The pump of a 48 kg vacuum unit stands on a bracket plate, and four distance pieces keep its flat underside 27.06 mm above that plate, which makes 1,600 a year. Each is clamped by an M8 stainless screw that comes up through the plate into the pump, 45 mm to one side of the pump's axis and 84 mm along the other way; the screw can pull with up to 36.6 mm² x 450 MPa = 16.5 kN, and the pump's bottom cover and a screw recess come as near as 15.3 mm to the screw's axis.

The screw's pull decides the size, since the whole unit weighs only 475 N. A plain bush of 6061-T6, 20 mm outside with a 9 mm hole, has 223 mm² of end face once its edges are broken by 0.3 mm. At 16.5 kN that is 74 MPa, against a yield of about 276 MPa. A 12 mm bush would have only 30 mm² and would be crushed.

The outside also stays 5.3 mm clear of the cover and the screw recess. The hole gives the M8 screw 0.5 mm all round, so it can find its thread in the pump.

It is turned, which gives flat ends square to the hole. The length is the full 27.06 mm gap, and all four must match, or the screws would bend the bracket as they are tightened.

CAD program (build123d, mm):

```python
"""Foot post."""

from build123d import *

PITCH = {3: 0.5, 4: 0.7, 5: 0.8, 6: 1, 8: 1.25}
CLEAR = {3: 3.4, 4: 4.5, 5: 5.5, 6: 6.6, 8: 9}
G14, G38, PIPE_PITCH = 13.16, 16.66, 1.337  # G1/4 and G3/8, ISO 228
CORE = {3: 2.5, 4: 3.3, 5: 4.2, 6: 5, 8: 6.8, G14: 11.8, G38: 15.081}
BREAK = 0.3
MOTOR_Z = 35
PLATE_T = 7.94
POST_R = 10


def ring_profile(outer, inner, h):
    return [(outer, 0), (outer, h)], [(inner, 0), (inner, h)]


POST_PROFILE = ring_profile(POST_R, CLEAR[8] / 2, MOTOR_Z - PLATE_T)
DOWN = (Align.CENTER, Align.CENTER, Align.MAX)


def section(outside, inside):
    return Face(Wire.make_polygon([(r, 0, z) for r, z in outside + inside[::-1]]))


def drill(*patterns):
    for face, points, d, depth, kind in patterns:
        with Locations(face), Locations(*points):
            if kind == "sunk":
                CounterSinkHole(CLEAR[d] / 2, 1.12 * d, depth, 90)
            else:
                Cylinder(d / 2, depth, align=DOWN, mode=Mode.SUBTRACT)
            if kind == "pointed":
                with Locations((0, 0, -depth)):
                    Cone(0, d / 2, 0.3 * d, align=DOWN, mode=Mode.SUBTRACT)
            if kind == "tapped":
                Cylinder(CORE[d] / 2, depth + 3 * PITCH.get(d, PIPE_PITCH), align=DOWN, mode=Mode.SUBTRACT)


def eased(outside, inside):
    """The profile with its square outside corners broken."""
    loop, corners = outside + inside[::-1], []
    for before, here, after in zip(loop[-1:] + loop, loop, loop[1:] + loop):
        a, b = Vector(here) - Vector(before), Vector(after) - Vector(here)
        square = here[0] and min(a.length, b.length) > 3 * BREAK and a.normalized().cross(b.normalized()).Z > 0.99
        corners.append([(round(p.X, 4), round(p.Y, 4)) for p in (Vector(here) - a.normalized() * BREAK, Vector(here) + b.normalized() * BREAK)]
                       if square else [here])
    return sum(corners[:len(outside)], []), sum(corners[len(outside):], [])[::-1]


def turned(profile, *holes):
    with BuildPart() as piece:
        revolve(section(*eased(*profile)), Axis.Z)
        drill(*holes)
    return piece.part


result = turned(POST_PROFILE)
```
